Needed: a long pinion that carries a servo motor's torque through a hollow reducer to two gears on its far side. Distances run from the motor's flange.

- Shaft: 12 mm, shoulder at 8, end at 25, with a 4 mm key and an M4 thread in its end.
- The reducer's bore is 24 mm, from 32 to 87.
- Two mating gears: 61 teeth, module 0.7, 20°, axes 27.3 mm to either side, teeth from 88 to 96.
- Room beyond the teeth: to 110.
- Motor peak 7 N m, up to 6,000 rpm, reversing, in grease.
- The pinion goes in and out with the motor, and must not work loose.
- 800 a year.

At 27.3 mm from 61 teeth of module 0.7, the pinion has 17 teeth and is 13.3 mm over the tips. It therefore passes the 24 mm bore with the motor.

Sleeve, stem and teeth are one piece of 16MnCr5, hobbed and case-hardened, with the bore ground. The teeth run from 87 to 97, 1 mm past the mating gears at each end.

A long M4 bolt through the middle draws the sleeve against the shaft's shoulder, and the key carries the torque. The keyway is blind, so it ends in a 5 mm cross hole where the slotting tool runs out.

The sleeve steps from 20 mm over the shaft to 14 mm, then to 10 mm behind the teeth. That is just under their 10.15 mm root, so the hob runs out freely. This neck, with its 4.5 mm bore, is the weakest section: 7 N m gives 37 MPa in torsion.

CAD program (CadQuery, mm):

```python
"""J3 input gear."""

import math
import cadquery as cq

LEAD_IN = 0.5
CLEAR = {3: 3.4, 4: 4.5, 5: 5.5, 6: 6.6, 8: 9, 10: 11, 12: 13.5, 16: 18}
KEYS = {8: (2, 8, 1), 12: (4, 12, 1.8), 14: (3, 8, 1.4), 16: (5, 16, 2.3)}  # DIN 6885 keys by shaft: width, length, depth in the hub; the one for 14, not used here, is smaller than the standard's


def polar(radius, angle):
    return (radius * math.cos(math.radians(angle)), radius * math.sin(math.radians(angle)))


MEDIUM_MOTOR = (12, 8, 25)  # shaft, shoulder, end
J3_REDUCER = (55, 0.7, 17, 8)  # length, module, input teeth, face
DRIVE_WALL = 32
CRANK_GAP = 1


def stepped(outside, inside):
    """The profile of a turned piece from rows of (diameter, from, to), with a lead-in on each free end and mouth."""
    def side(rows, out):
        line = [p for d, start, end in rows for p in ((d / 2, start), (d / 2, end))]
        (r0, z0), (r1, z1) = line[0], line[-1]
        return [(r0 - out * LEAD_IN, z0), (r0, z0 + LEAD_IN), *line[1:-1], (r1, z1 - LEAD_IN), (r1 - out * LEAD_IN, z1)]
    return side(outside, 1) + side(inside, -1)[::-1]


BACKLASH = 0.05  # of the module, off each gear


def tooth_gaps(module, count, start, end, angle=20):
    """What the hob takes from a blank: involute teeth, one of them on +x."""
    pitch, angle = module * count / 2, math.radians(angle)
    base, root, beyond = pitch * math.cos(angle), pitch - 1.25 * module, pitch + 1.1 * module

    def flank(radius, middle, hand):
        pressure = math.acos(min(base / radius, 1))
        half = module * (math.pi / 2 - BACKLASH) / (2 * pitch) + math.tan(angle) - angle - math.tan(pressure) + pressure
        return polar(radius, middle + hand * math.degrees(half))

    step = 360 / count
    low, high = (root + pitch) / 2, (pitch + beyond) / 2
    gaps = cq.Workplane("XY", origin=(0, 0, start)).circle(beyond + 1).moveTo(*flank(root, 0, -1))
    for k in range(count):
        middle = k * step
        if k:
            gaps = gaps.lineTo(*flank(root, middle, -1))
        gaps = (
            gaps.threePointArc(flank(low, middle, -1), flank(pitch, middle, -1))
            .threePointArc(flank(high, middle, -1), flank(beyond, middle, -1))
            .lineTo(*flank(beyond, middle, 1))
            .threePointArc(flank(high, middle, 1), flank(pitch, middle, 1))
            .threePointArc(flank(low, middle, 1), flank(root, middle, 1))
        )
    return gaps.close().extrude(end - start)


# A gear that is keyed on a motor's shaft and drawn against its shoulder by an axial bolt
shaft, shoulder, end = MEDIUM_MOTOR
length, module, count, face = J3_REDUCER
bore_end, bolt = end + 4, 4
start = DRIVE_WALL + length + CRANK_GAP
teeth_start, teeth_end = start - 1, start + face + 1
outside = [
    (20, shoulder, 34),
    (14, 34, 74),
    (10, 74, teeth_start),
    (module * (count + 2), teeth_start, teeth_end),
]
inside = [(shaft, shoulder, bore_end), (CLEAR[bolt], bore_end, teeth_end)]

piece = (
    cq.Workplane("XZ")
    .polyline(stepped(outside, inside))
    .close()
    .revolve(360, (0, 0), (0, 1))
    .rotate((0, 0, 0), (0, 0, 1), 180)
    .cut(tooth_gaps(module, count, teeth_start, teeth_end))
)

# The blind keyway runs out into a cross hole
width, _, depth = KEYS[shaft]
keyway = cq.Workplane("XY", origin=(0, 0, shoulder)).box(
    shaft / 2 + depth, width, end - shoulder, centered=(False, True, False)
)
relief = cq.Workplane("YZ", origin=(shaft / 4, 0, end)).circle((width + 1) / 2).extrude(outside[0][0] / 2)

result = piece.cut(keyway).cut(relief)
```
